A robot's joint drive has a greased strain-wave gear in front and a motor behind. This part divides the two, centres them on each other and carries the front end of the motor's shaft. Datum: the joint face between gear and motor housing, z toward the gear.

- Gear: recess 73 mm across, floor at z = 2.5, solid outward from 64.2 mm diameter. Its moving parts begin at z = 3.
- Housing, of aluminium: recess 73 mm across, shoulder at z = -2.5, solid outward from 69 mm.
- Shaft bearing 20 × 27 × 4, from z = -1.5 to -5.5, with a spring preload of 40 N. The drive runs warm.
- Lip seal 20 × 25 × 3, from z = -1 to 2.
- An O-ring 70 × 1 seals against the gear's floor.
- Motor windings begin at z = -3, outside 50 mm diameter.
- Shaft speed 5,300 rpm.
- 300 a year.

The plate sets two alignments at once, gear to housing and shaft to both, so its rim and its bearing seat must be concentric. I turn it from 7075 aluminium, which grows with the housing, and cut both in one chucking.

The disc is 4.9 mm thick, in two recesses that are 5 mm deep together. At 72.94 mm it has 0.06 mm of play in them. A rebate 0.7 mm deep in the front edge takes the O-ring's 1 mm cord, and leaves it 0.8 mm up to the gear's floor. That squeezes it by 20%, which seals the grease in and presses the plate on the housing's shoulder.

The 0.1 mm of play along the axis lets the gear and the housing meet. A 5 mm disc has none: if it is 0.05 mm too thick, it holds the gear 0.05 mm off the housing, and the screws clamp the plate instead of the joint. The disc's thickness and the depth of each recess must hold ±0.03 mm, 0.09 mm in all, which leaves 0.01 mm of play at worst. The rebate's floor, 4.2 mm from the back, must hold ±0.03 mm too; a cord of exactly 1 mm is then squeezed by 11 to 29%, and one within the usual ±0.08 mm by 3 to 34%.

The bearing's spring pushes the plate toward the gear with 40 N, and the thrust of the gear's wave generator adds about 100 N at the peak torque of 123 N m. Only the O-ring holds it back. A cord of 70 Shore gives about 0.6 N per mm at 20%, or 140 N round its 223 mm, but little over 50 N at 11%, and under 10 N at 3%. So under load, or when the cord slackens with heat and age, the plate can come forward by the play, 0.19 mm at most, onto the gear's floor. It stays centred there, and the cord is squeezed more, not less.

The bearing needs more depth than the disc has, so a 30 mm hub stands 2.5 mm out at the back, inside the windings. Its seat is 27.04 mm: warm aluminium would let go of a steel ring, so the ring is bonded in instead of pressed. In front of it, a 25 mm bore holds the lip seal.

The model, in CadQuery:

```python
"""Medium bearing plate. Here z = 0 is the drive's output face; the brief's datum, the joint face, lies at z = -33. z points toward the gear in both."""

import cadquery as cq

LEAD_IN = 0.4
PLAY = 0.04
LENGTH = 33
SPIGOT = 73
SPIGOT_DEPTH, SPIGOT_PLAY = 2.5, 0.06  # of the recesses in the gear and in the housing, and the plate's play on their diameter; more than two turned faces of this size scatter
AXIAL_PLAY = 0.1  # between the plate and the gear's floor, so that the gear and the housing meet
O_RING_DEPTH = 0.8 - AXIAL_PLAY  # of the rebate; the cord has 0.8 up to the gear's floor
O_RING_ROOM = 1.5
O_RING_EDGE = 0.2
BEARING_D = 27
BEARING_SEAT = BEARING_D + PLAY  # warm aluminium would let the bearing's outer ring creep, so it is bonded, under the spring's preload
SEAL_D = 25

front, back = SPIGOT_DEPTH - AXIAL_PLAY - LENGTH, -SPIGOT_DEPTH - LENGTH
r, rebate = (SPIGOT - SPIGOT_PLAY) / 2, SPIGOT / 2 - O_RING_ROOM
seal, seat = SEAL_D / 2, BEARING_SEAT / 2
shoulder = front - O_RING_DEPTH

# The half section (radius, z), with its chamfers
plate = (
    cq.Workplane("XZ")
    .polyline([
        (seal, front - LEAD_IN), (seal + LEAD_IN, front),
        (rebate - 0.15, front), (rebate, front - 0.15),
        (rebate, shoulder),
        (r - O_RING_EDGE, shoulder), (r, shoulder - O_RING_EDGE),
        (r, back + LEAD_IN), (r - LEAD_IN, back),
        (15, back), (15, back - 2.5),
        (seat + LEAD_IN, back - 2.5), (seat, back - 2.5 + LEAD_IN),
        (seat, back + 1), (seal, back + 1),
    ])
    .close()
    .revolve(360, (0, 0, 0), (0, 1, 0))
)

result = plate
```
